Please design the pin that ties a brick-built side wall to the robot's drive module, face to face. Four hold each wall, which carries an arm and takes the knocks when the toy falls.

Measure from the plane midway between the two parts; both sides are alike. Each part's face is 0.1 mm from that plane. Its hole starts with a recess 6.2 mm wide and 0.8 deep, continues at 4.8 mm, and ends at a sharp edge 7.1 mm from the plane. Behind the edge there is room 5.6 mm across, as far as 8.1.

A child of eight pushes it in and pulls it out by hand, many times, and it must not work loose in between. 240,000 a year.

A plain peg would either fall out or be too tight for a child, so each end is sprung. I mould it in acetal, which is springy and slides well.

A 6 mm collar, 1.4 thick, sits in the two facing recesses and centres the pin. From it a solid land of 4.75 mm enters the hole freely. Beyond that, two legs of 4.85 mm grip the 4.8 mm bore. A 2.4 mm slit separates them, starting 2 mm from the middle.

Each leg ends in a barb, 5.4 mm across the pair, that snaps behind the edge at 7.1 mm. To pass the hole a leg bends 0.34 mm, since the barb's corners touch first, 5.45 mm from the leg's root. The leg's outer skin lies 0.69 mm from its neutral axis: 3 × 0.69 × 0.34 / 5.45² is some 2.4 % strain, which acetal takes repeatedly. The barbs are ramped both ways, at 37 degrees going in and 38 coming out, so the pin also pulls out. The mould parts along the axis, through all four barbs, and needs no slides.

CAD program (CadQuery, mm):

```python
"""Friction pin."""

import cadquery as cq

PITCH = 8
GAP = 0.1  # each part's face lies this far from the middle plane
RECESS_H = 0.8
HOLE_L = PITCH - 2 * GAP - RECESS_H  # from its mouth to the edge that a pin snaps behind
PIN_D, COLLAR_D, COLLAR_H, SLIT = 4.85, 6, 1.4, 2.4  # standard pin
FREE_LAND = 4.75
PIN_LAND = 2
LEG_GRIP = 3.6
BARB_D, BARB_W, BARB_RAMP = 5.4, 2.4, 0.35  # ramped at 37 degrees going in, 38 coming out
LEAD_IN = 0.3
FAR = 200


def sprung_end(land):
    """Half a pin: a solid land of this diameter, two springy legs that grip the hole, and on each a barb."""
    r, edge = PIN_D / 2, GAP + HOLE_L
    barbs = (
        cq.Workplane("XZ")
        .polyline([(0, edge), (r, edge), (BARB_D / 2, edge + BARB_RAMP), (BARB_D / 2, edge + BARB_RAMP + GAP / 2), (r - GAP, PITCH), (0, PITCH)])
        .close()
        .revolve(360, (0, 0, 0), (0, 1, 0))
        .intersect(cq.Workplane("XY").box(BARB_W, FAR, FAR))  # narrow enough to pass the hole when the legs close
    )
    slit = cq.Workplane("XY", origin=(0, 0, PIN_LAND)).box(2 * PITCH, SLIT, PITCH - PIN_LAND, centered=(True, True, False))
    return (
        cq.Workplane("XZ")
        .polyline([(0, GAP), (land / 2, GAP), (land / 2, LEG_GRIP - LEAD_IN), (r, LEG_GRIP), (r, PITCH - LEAD_IN), (r - LEAD_IN, PITCH), (0, PITCH)])
        .close()
        .revolve(360, (0, 0, 0), (0, 1, 0))
        .union(barbs)
        .cut(slit)
    )


end = sprung_end(FREE_LAND)
result = (
    cq.Workplane("XY")
    .cylinder(COLLAR_H, COLLAR_D / 2)
    .union(end)
    .union(end.rotate((0, 0, 0), (1, 0, 0), 180))
)
```
